Four batteries stand in a row in a vehicle and must be held down by two bars across their tops. Heights are from the battery tops.

Each bar rests on two round posts of 18 mm, 714 mm apart, with M8 threads in their ends; the post tops are at 5 mm. Under the bar lies a foam pad, 690 x 15 x 8 mm, squeezed by 3 mm, which then presses with about 400 N. The bars' axes are 120 mm apart, and live battery links begin 62 mm outside each axis.

A plastic cover lies on both bars and shields the terminals, whose screw heads reach 17.4 mm. It has holes for the bar 480 mm apart and comes off for service. The batteries weigh 84 kg together, and the vehicle jolts over floor joints. 60 a year.

Stiffness matters here more than strength: if the bar bows, the pad lets go of the middle batteries. A flat bar of 40 x 15 mm bows about 0.8 mm under 400 N spread over 714 mm, so most of the 3 mm squeeze remains. At 10 mm thick the pad would lose about half its squeeze there.

The thickness also sets the cover's height. Standing on posts at 5 mm, the bar's top is at 20 mm, which clears the terminal screws by 2.6 mm. With a 12 mm bar the cover would lie on them.

I laser-cut it from S235, 744 mm long with rounded corners, then drill and tap it and plate it with zinc. Two 9 mm holes take the screws into the posts, and two M4 threads hold the cover. At 40 mm wide it stays 42 mm from the live links.

The part in FreeCAD (millimetres):

```python
"""Battery bar. Z = 0 is its underside, on the posts, 5 mm above the battery tops."""

import FreeCAD as App
import Part
from FreeCAD import Vector


def grid(pitch_x, pitch_y, x=0, y=0):
    return [(x + i * pitch_x / 2, y + j * pitch_y / 2) for i, j in ((1, 1), (-1, 1), (-1, -1), (1, -1))]


CLEAR = {3: 3.4, 4: 4.5, 5: 5.5, 6: 6.6, 8: 9, 10: 11, 12: 13.5, 16: 17.5}
POSTS = grid(120, 714)
BAR = (40, 744, 15)
COVER_PITCH = 480
BAR_HOLES, BAR_THREADS = [(0, -POSTS[0][1]), (0, POSTS[0][1])], [(0, -COVER_PITCH / 2), (0, COVER_PITCH / 2)]

bar = Part.makeBox(*BAR, Vector(-BAR[0] / 2, -BAR[1] / 2, 0))
bar = bar.makeFillet(8, [e for e in bar.Edges if e.BoundBox.ZLength > BAR[2] / 2])
for size, spots in ((CLEAR[8], BAR_HOLES), (4, BAR_THREADS)):
    for x, y in spots:
        bar = bar.cut(Part.makeCylinder(size / 2, BAR[2] + 2, Vector(x, y, -1)))

result = bar
Part.show(result)
```
